This case carries a robot's turning forearm and encloses its greased gears. Origin: elbow side, on the forearm's axis; x forward, y left, z up; spots are (y, z).

At x = 118 it meets the arm housing: M8 at (−60, 91), (74, 89), (−58, −112), (82, −108); 6 mm dowels at (10, 96), (−64, −80). There too sits the motor plate: M5 at (−52, −55), (−22, −109), (50, −108), (71, 44), (−22, 76); dowels at (−42, −76), (79, 8).

Bearings: 100 × 16 from x = 179; 110 × 16 from 304; 22 × 6 from 174 at (14.8, −64.3). Seals: 90 × 8 ending at 207; 115 × 12 from 323. Wheels: 121.3 mm, x = 156–170; 87 mm at the small bearing's spot, x = 120–129; its 19 mm pinion at (55, −32.9).

Bending at the front bearing: 300 Nm. Surfaces: 60 °C. 400 yearly.

The case hangs on a moving arm and has a stepped room, so it is sand-cast in A356 round one core. All joint faces and seats are milled.

The room is 128 mm across at the large wheel, which leaves 3.3 mm round its teeth. Ahead of it, a round nose, tapering from 150 to 142 mm, holds the forearm's bearings. Their middles are 125 mm apart, so the bending puts 300 / 0.125 = 2.4 kN on the rear one.

Both large bearing seats are bored 0.06 mm tight. At 60 °C the aluminium outgrows a 110 mm steel ring by 110 × 9.5·10⁻⁶ × 40 = 0.042 mm, so it still grips.

The M8 screws go in from the front, in niches at the corners, and clamp 38 mm of metal. Two M12 × 1.5 plug holes on the left let grease in and out. A 4 mm reamed hole under the nose marks the forearm's zero position.

The model, in FreeCAD:

```python
"""Gear case."""

import math
import FreeCAD as App
import Part
from FreeCAD import Vector

PITCH = {3: 0.5, 4: 0.7, 5: 0.8, 6: 1.0, 8: 1.25, 10: 1.5, 12: 1.75, 16: 2.0}
CENTRE = [(0, 0)]
STOCK = 3  # on the machined faces of castings
EDGE = 0.5  # lead-in of seats and shaft ends
FIT = 0.01  # of a bearing ring on its shaft and in its housing; a ring that no press can reach slides in with as much play
WARM_FIT = 0.06  # of a large ring in aluminium, which is warmed to take it and still grips at 70 C
DOWEL = (6, 14)  # the dowels between housings


def polar(radius, angle, about=(0, 0)):
    return about[0] + radius * math.cos(math.radians(angle)), about[1] + radius * math.sin(math.radians(angle))


def corners(u, v, about=(0, 0)):
    return [(about[0] + a * u, about[1] + b * v) for a, b in ((1, 1), (-1, 1), (-1, -1), (1, -1))]


# Each cut is (kind, side, level, size, depth, spots, pitch)
def faced(side, level, width, height, middle=(0, 0), stock=STOCK):
    return "face", side, level + stock * int(side[0] + "1"), (width, height), stock, [middle], 0


def spotfaced(side, level, d, spots=CENTRE, stock=STOCK):
    return "pocket", side, level + stock * int(side[0] + "1"), d, stock, spots, 0


def pocket(side, level, d, depth, spots=CENTRE):
    return "pocket", side, level, d, depth, spots, 0


def seat(side, level, d, depth, spots=CENTRE):
    return "seat", side, level, d, depth, spots, 0


def drilled(side, level, d, depth, spots=CENTRE):
    return "drill", side, level, d, depth, spots, 0


def reamed(side, level, d, depth, spots=CENTRE):
    return "ream", side, level, d, depth, spots, 0


def zero_mark(side, level, spot):
    """The marks on the two links of a joint lie in one plane with its axis at zero, where the pins of a setting gauge enter both"""
    return reamed(side, level, 4, 6, [spot])


def tapped(side, level, d, depth, spots=CENTRE, pitch=0):
    return "tap", side, level, d, depth, spots, pitch or PITCH[d]


ELBOW_OFFSET = 115
MODULE, PINION_TEETH, WHEEL_TEETH = 1, 17, 85  # first stage of axes 4, 5 and 6
LAYSHAFT_TEETH = 12
WHEEL_4_TEETH = 120
HOUSING_FRONT = 118
HOUSING_RIGHT = -78
HOUSING_LEFT = 103
HOUSING_CHIN = -18
FIRST_STAGE, LAST_STAGE = MODULE * (PINION_TEETH + WHEEL_TEETH) / 2, MODULE * (LAYSHAFT_TEETH + WHEEL_4_TEETH) / 2
LAYSHAFT_ANGLE, MOTOR_ANGLES = -77, (38, 129, 51)
LAYSHAFT_SPOT = polar(LAST_STAGE, LAYSHAFT_ANGLE)
WRIST_MOTORS = [polar(FIRST_STAGE, a, about) for a, about in zip(MOTOR_ANGLES, (LAYSHAFT_SPOT, (0, 0), (0, 0)))]
MOTOR_PLATE_SCREWS, MOTOR_PLATE_DOWELS = [(-52, -55), (-22, -109), (50, -108), (71, 44), (-22, 76)], [(-42, -76), (79, 8)]
CASE_SCREWS, CASE_DOWELS = [(-60, 91), (74, 89), (-58, -112), (82, -108)], [(10, 96), (-64, -80)]
CASE_OUTLINE = [(HOUSING_RIGHT, HOUSING_CHIN - ELBOW_OFFSET), (88, HOUSING_CHIN - ELBOW_OFFSET), (HOUSING_LEFT, -116), (HOUSING_LEFT, 90), (86, 105), (HOUSING_RIGHT, 106)]
CASE_FRONT, NOSE_END, GEAR_FLOOR = 170, 336, 173
NOSE = [(0, 150), (75, 150), (71, 312, 20), (62, NOSE_END + STOCK), (0, NOSE_END + STOCK)]
NOSE_ROOM = [(0, 105), (64, 105), (64, GEAR_FLOOR), (42, GEAR_FLOOR), (42, 210), (62, 221, 6), (60, 282, 6), (49, 292), (49, 350), (0, 350)]
REAR_BEARING = 179
FRONT_BEARING = 304
CASE_SCREW_LEVEL = 156
CASE_PLUGS = [(145, 40), (145, -68)]  # grease in and out
NECK_SEAL = (75, 90, 8)
NECK_SEAL_FLOOR = 207
CASE_CUTS = [
    faced("-X", HOUSING_FRONT, 190, 250, (12, -13)),
    seat("-X", GEAR_FLOOR, 100 - WARM_FIT, REAR_BEARING + 16 - GEAR_FLOOR),
    seat("-X", REAR_BEARING + 16, NECK_SEAL[1], NECK_SEAL_FLOOR - REAR_BEARING - 16),
    seat("-X", GEAR_FLOOR, 22 - FIT, 7, [LAYSHAFT_SPOT]),
    pocket("-X", GEAR_FLOOR + 7, 18, 1, [LAYSHAFT_SPOT]),
    tapped("-X", HOUSING_FRONT, 5, 12, MOTOR_PLATE_SCREWS),
    reamed("-X", HOUSING_FRONT, DOWEL[0], 8, MOTOR_PLATE_DOWELS + CASE_DOWELS),
    drilled("-X", HOUSING_FRONT, 9, CASE_SCREW_LEVEL - HOUSING_FRONT, CASE_SCREWS),
    spotfaced("+X", CASE_SCREW_LEVEL, 16, CASE_SCREWS),
    spotfaced("+X", NOSE_END, 134),
    seat("+X", NOSE_END, 115, 13),
    seat("+X", NOSE_END - 13, 110 - WARM_FIT, NOSE_END - 13 - FRONT_BEARING),
    spotfaced("+Y", HOUSING_LEFT - 4, 20, CASE_PLUGS, stock=4),
    tapped("+Y", HOUSING_LEFT - 4, 12, 12, CASE_PLUGS, 1.5),
    drilled("+Y", HOUSING_LEFT - 4, 10.5, 72, CASE_PLUGS),
]
CASE_MARKS = [zero_mark("-Z", -72, (296, 0))]
WHEEL_FACE, WHEEL_LEVELS = 9, (120, 144, 132)
WAYS = {"+X": (1, 0, 0), "-X": (-1, 0, 0), "+Y": (0, 1, 0), "-Y": (0, -1, 0), "+Z": (0, 0, 1), "-Z": (0, 0, -1)}


def point(side, level, spot=(0, 0)):
    """A spot on a side is (y, z), (x, z) or (x, y)."""
    k = "XYZ".index(side[1])
    return Vector(*spot[:k], level, *spot[k:])


def facing(side, level=0, spot=(0, 0)):
    """The place whose z points to that side."""
    x = Vector(0, 1, 0) if "X" in side else Vector(1, 0, 0)
    z = Vector(*WAYS[side])
    return App.Placement(point(side, level, spot), App.Rotation(x, z.cross(x), z, "ZXY"))


def outline(points, side="+Z", level=0, radius=0):
    """A closed outline on a side; a third number on a point is that corner's own radius."""
    spots, edges, ends = [point(side, level, p[:2]) for p in points], [], []
    for k, (spot, p) in enumerate(zip(spots, points)):
        r = p[2] if len(p) > 2 else radius
        back, on = (spots[k - 1] - spot).normalize(), (spots[(k + 1) % len(spots)] - spot).normalize()
        half = back.getAngle(on) / 2
        run = r / math.tan(half) if r else 0
        middle = spot + (back + on).normalize() * (r / math.sin(half) - r) if r else None
        ends.append((spot + back * run, middle, spot + on * run))
    for (start, middle, end), (following, _, _) in zip(ends, ends[1:] + ends[:1]):
        if middle is not None:
            edges.append(Part.Arc(start, middle, end).toShape())
        edges.append(Part.LineSegment(end, following).toShape())
    return Part.Wire(edges)


def inset(points, by):
    """A polygon with all its sides moved inward."""
    sides = list(zip(points, points[1:] + points[:1]))
    way = math.copysign(1, sum(a[0] * b[1] - b[0] * a[1] for a, b in sides))
    normals = [Vector(a[1] - b[1], b[0] - a[0], 0).normalize() * way for a, b in sides]
    moved = [Vector(p[0], p[1], 0) + (m + n) * (by / (1 + m.dot(n))) for p, m, n in zip(points, normals[-1:] + normals, normals)]
    return [(p.x, p.y) for p in moved]


def drafted(points, side, levels, radius):
    """A cast body through an outline that is drawn in at each level."""
    return Part.makeLoft([outline(inset(points, by), side, level, max(radius - by / 2, 1)) for level, by in levels], True, True)


def turned(profile):
    """A body of revolution about z through (radius, level) points."""
    return Part.Face(outline(profile, "+Y")).revolve(Vector(0, 0, 0), Vector(0, 0, 1), 360)


def spun(profile, side="+Z", spot=(0, 0)):
    """A body of revolution through (radius, level) points."""
    return turned(profile).transformed(facing(side, 0, spot).toMatrix())


def rod(side, start, end, d, spot=(0, 0)):
    return Part.makeCylinder(d / 2, abs(end - start), point(side, min(start, end), spot), Vector(*WAYS["+" + side[1]]))


def cutter(kind, size, depth, pitch):
    """What one machined feature takes away, below z = 0."""
    if kind == "face":
        return Part.makeBox(size[0], size[1], depth, Vector(-size[0] / 2, -size[1] / 2, -depth))
    r, lead = size / 2, EDGE if kind == "seat" else 0
    profile = [(0, 0), *([(r + lead, 0)] if lead else []), (r, -lead), (r, -depth)]
    if kind == "tap":
        profile += [(r - pitch / 2, -depth), (r - pitch / 2, -depth - 3 * pitch)]
    return turned([*profile, (0, profile[-1][1])])


def machine(piece, cuts):
    """Takes a table of machined features off the piece, kind by kind."""
    for kinds in (("face", "pocket"), ("seat", "ream", "tap"), ("drill",)):
        rooms = []
        for kind, side, level, size, depth, spots, pitch in cuts:
            if kind in kinds:
                room = cutter(kind, size, depth, pitch)
                rooms += [room.transformed(facing(side, level, spot).toMatrix()) for spot in spots]
        if rooms:
            piece = piece.cut(rooms).removeSplitter()
    return piece


def gear_case_body():
    body = drafted(CASE_OUTLINE, "+X", [(HOUSING_FRONT - STOCK, 0), (CASE_FRONT - 8, 1.2), (CASE_FRONT, 8)], 12)
    body = body.fuse(spun(NOSE, "+X")).removeSplitter()
    layshaft_boss = [(0, 150), (56, 150), (54, GEAR_FLOOR + 8, 8), (22, GEAR_FLOOR + 15, 10), (0, GEAR_FLOOR + 15)]
    body = body.fuse(spun(layshaft_boss, "+X", LAYSHAFT_SPOT)).removeSplitter()
    for u, v in CASE_SCREWS:
        niche = corners(25, 25, (u + math.copysign(15, u), v + math.copysign(15, v)))
        body = body.cut(drafted(niche, "+X", [(CASE_SCREW_LEVEL + 1.5, 0), (CASE_FRONT + 5, -1)], 10))
    return body.removeSplitter()


def gear_case_core():
    core = spun(NOSE_ROOM, "+X")
    core = core.fuse(rod("+X", 105, WHEEL_LEVELS[0] + WHEEL_FACE + 4, 93, LAYSHAFT_SPOT))
    core = core.fuse(rod("+X", 105, GEAR_FLOOR, 34, LAYSHAFT_SPOT))
    core = core.fuse(rod("+X", 105, WHEEL_LEVELS[0] + WHEEL_FACE + 4, 26, WRIST_MOTORS[0]))
    return core.removeSplitter()


body = gear_case_body()
core = gear_case_core()
cuts = CASE_CUTS + CASE_MARKS

result = machine(body.cut(core), cuts)
Part.show(result)
```
